- Job: bridge the butt seam between two deck plates on the welded base of a robot cell, from above.
- Datum: the seam line on the decks' upper face. Both decks are 10 mm mild steel and lie flush.
- Removable hatch lids lie on both sides. One has its edge 40 mm from the seam on the centre deck, the other 88 mm from it on the end deck. Both must still lift off.
- Load: 2 kN across the seam, when the base is lifted with the arm on it.
- Indoors, among welding spatter; painted together with the base.
- 160 a year.

The lids leave 128 mm across the seam, so the plate is 120 mm long that way and 90 mm wide. It is laser-cut S235, which welds to the decks without special care. At 10 mm it is as thick as the decks, and 2 kN over 90 × 10 mm is only 2 N/mm².

The plate sits 33 mm onto the centre deck and 87 mm onto the end deck. That leaves 7 and 1 mm to the lids, so the fillets run along the two 120 mm sides and stay off the ends. On the short side, about 23 mm of straight edge per fillet with a 3 mm throat sees roughly 15 N/mm².

The corners have a 10 mm radius. There are no holes, because the weld is the only fastening.

CAD program (CadQuery, mm):

```python
"""Splice plate. The decks' upper face is z = 0; the origin is the plate's middle, so the seam runs along y at x = -27, with the end deck toward +x."""

import cadquery as cq

SPLICE = (120, 90, 10)

result = (
    cq.Workplane("XY")
    .box(*SPLICE, centered=(True, True, False))
    .edges("|Z")
    .fillet(10)
)
```
